A double-diaphragm pump delivers up to 30 L/min of high-purity isopropyl alcohol at 7 bar at most. This part forms the liquid space at one end.

- Datum: the level rod axis, at the end face of the pump's block.
- Block: 150 mm flange, six M6 threads on 136 mm, one level with the axis.
- Diaphragm: 126 mm across, 2 mm thick, its rim to be squeezed to 1.6 mm outside 110 mm. Its 60 mm clamping plate comes 14 mm in at the rim, 17 mm at the middle.
- Ball checks: upright cartridges, 26 mm in diameter and length, 32 mm out from the datum, one below and one above. The 19.05 mm ball of the lower one rises toward this part and mustn't block the flow.
- Manifolds: gasketed faces 74.5 mm below and above the axis, 52 mm wide; M5 screws 20 mm either side of each check, reaching 15 mm in.
- Gas must find its way out.
- 160 a year.

Liquid has to enter low, leave high and never be shut off by its own check ball. The part is turned from 316L for the solvent, then milled and electropolished.

Its face has a 1.6 mm recess for the diaphragm's rim. The hollow is 20 mm deep, 3 mm more than the clamping plate reaches. Ways of 16 mm start 39 mm below and above the axis; the upper one is near the top, where gas collects. But its top edge is 47 mm above the axis and the hollow's is 55 mm, so about 2 mL of gas stays over it: the need to let gas out isn't wholly met. The check's bore begins 1.5 mm above the way and leaves no room to raise it alone. Way, upper check and upper manifold face must all move up 8 mm, the face to 82.5 mm, which takes a blank of 175 mm and moves the manifold and pipe above.

The lower way on from the check is 15 mm wide and 4 mm off the ball's axis. Its edge lies 2 mm outside the lifted ball, which therefore can't close it.

At 7 bar the liquid pushes with 0.7 x π/4 x 110² = 6.65 kN, or 1.1 kN on each of six screws, through a 24 mm flange. Only a rib 52 mm wide keeps the full 52 mm thickness that the checks need; it clears the screw heads by 3 mm. Each check's bore has a tapered mouth to lead the cartridge in.

The part in build123d (millimetres):

```python
"""Pump chamber. The rod lies along z, with the block's end face at z = 0; y is up.
Liquid enters by a ball check below and leaves by one above, from near the top of the hollow, so most gas goes out with it;
what gathers in the 8 mm over the upper way stays.
The lower check holds the liquid in: the chamber stays full until that check is taken out.
The way on from the lower ball is offset, so the lifted ball can't shut it."""

import math
from build123d import *

CLEAR = {3: 3.4, 4: 4.5, 5: 5.5, 6: 6.6, 8: 9}  # clearance holes
G18, G14, G38, G12, G1, G2 = 9.73, 13.16, 16.66, 20.96, 33.25, 59.6  # pipe threads, ISO 228
PITCH = {4: 0.7, 5: 0.8, 6: 1, 8: 1.25, 16: 2, G18: 0.907, G14: 1.337, G38: 1.337, G12: 1.814, G1: 2.309, G2: 2.309}
DRILL_POINT = 140
CHAMBER_D = 160
PUMP_PCD = 136
CHAMBER_T = 52
CHAMBER_FLAT = 74.5
RIB_W = 52
DIAPHRAGM_D = 126
DIAPHRAGM_SEAT = 1.6
WORKING_D = 110
BEAD = (4.5, 3)
BEAD_GROOVE = (DIAPHRAGM_D + 0.4, DIAPHRAGM_D - 2 * BEAD[0] - 0.4)
CHECK_Z = 32
CHECK_D = 26
CHECK_BORE = 15
CHECK_OFFSET = 4
CAGE_H = 26
CHECK_LEAD_IN = (0.7, 2)
TAKE_OFF = 16
TAKE_OFF_Y = 39
MANIFOLD_SCREW = 20
CHAMBER_DEEP = 20
MANIFOLD_THREAD = 17
CHAMBER_FLANGE = 24
Y = Vector(0, 1, 0)
ADD, CUT = Mode.ADD, Mode.SUBTRACT


def block(xs, ys, zs, mode=ADD):
    """A box; each size is (from, to), or a width about zero."""
    spans = [sorted(s) if isinstance(s, tuple) else (-s / 2, s / 2) for s in (xs, ys, zs)]
    with Locations(tuple(a for a, b in spans)):
        Box(*(b - a for a, b in spans), align=Align.MIN, mode=mode)


def rod(d, start, end, mode=ADD):
    way = Vector(end) - Vector(start)
    with Locations(Plane(start, z_dir=way)):
        Cylinder(d / 2, way.length, align=(Align.CENTER, Align.CENTER, Align.MIN), mode=mode)


def disc(d, z0, z1, at=((0, 0),), mode=ADD):
    with Locations(*[(x, y, (z0 + z1) / 2) for x, y in at]):
        Cylinder(d / 2, abs(z1 - z0), mode=mode)


def drill(d, at=((0, 0),), z0=-12, z1=12):
    disc(d, z0, z1, at, CUT)


def turn(*profile, mode=ADD):
    """The closed profile of (r, z) revolved about z; a third figure chamfers that corner."""
    with BuildSketch(Plane.XZ) as half:
        with BuildLine():
            Polyline(*[corner[:2] for corner in profile], close=True)
        make_face()
        for r, z, size in (corner for corner in profile if len(corner) > 2):
            chamfer(half.vertices().sort_by_distance((r, z, 0))[0], size)
    revolve(half.sketch, Axis.Z, mode=mode)


def core_size(thread):
    return round(thread - PITCH[thread], 1)


def blind_hole(d, start, end):
    rod(d, start, end, CUT)
    with Locations(Plane(end, z_dir=Vector(end) - Vector(start))):
        Cone(d / 2, 0, d / 2 / math.tan(math.radians(DRILL_POINT / 2)), align=(Align.CENTER, Align.CENTER, Align.MIN), mode=CUT)


def tapped_hole(thread, mouth, way, depth):
    """Drilled two pitches deeper than it is tapped."""
    rod(thread, mouth, Vector(mouth) + way * depth, CUT)
    blind_hole(core_size(thread), mouth, Vector(mouth) + way * (depth + 2 * PITCH[thread]))


def circle_of(d, count, start=0):
    turns = [math.radians(start + k * 360 / count) for k in range(count)]
    return [(d / 2 * math.cos(a), d / 2 * math.sin(a)) for a in turns]


PUMP_BOLTS = circle_of(PUMP_PCD, 6)
CHECK_PORTS = ((-1, CHECK_Z + CHECK_OFFSET), (1, CHECK_Z))  # below or above, and the passage's distance from the block's end face

rim = BEAD_GROOVE[0] / 2
with BuildPart() as part:
    disc(CHAMBER_D, 0, CHAMBER_T)
    turn((0, 0), (rim, 0), (rim, DIAPHRAGM_SEAT), (WORKING_D / 2, DIAPHRAGM_SEAT), (TAKE_OFF_Y + TAKE_OFF / 2 + 0.5, 15), (20, CHAMBER_DEEP), (0, CHAMBER_DEEP), mode=CUT)
    drill(CLEAR[6], PUMP_BOLTS, 0, CHAMBER_T)
    for s, z in CHECK_PORTS:
        block((s * RIB_W / 2, s * CHAMBER_D), CHAMBER_D, (CHAMBER_FLANGE, CHAMBER_T), CUT)
        block(CHAMBER_D, (s * CHAMBER_FLAT, s * CHAMBER_D), (0, CHAMBER_T), CUT)
        rod(CHECK_D, (0, s * CHAMBER_FLAT, CHECK_Z), (0, s * (CHAMBER_FLAT - CAGE_H), CHECK_Z), CUT)
        with Locations(Plane((0, s * CHAMBER_FLAT, CHECK_Z), z_dir=Y * -s)):  # leads the seat's O-ring in
            Cone(CHECK_D / 2 + CHECK_LEAD_IN[0], CHECK_D / 2, CHECK_LEAD_IN[1], align=(Align.CENTER, Align.CENTER, Align.MIN), mode=CUT)
        blind_hole(TAKE_OFF, (0, s * TAKE_OFF_Y, 0), (0, s * TAKE_OFF_Y, z + 4))
        blind_hole(CHECK_BORE, (0, s * CHAMBER_FLAT, z), (0, s * (TAKE_OFF_Y - 1), z))
        for x in (-MANIFOLD_SCREW, MANIFOLD_SCREW):
            tapped_hole(5, (x, s * CHAMBER_FLAT, CHECK_Z), Y * -s, MANIFOLD_THREAD)

result = part.part
```
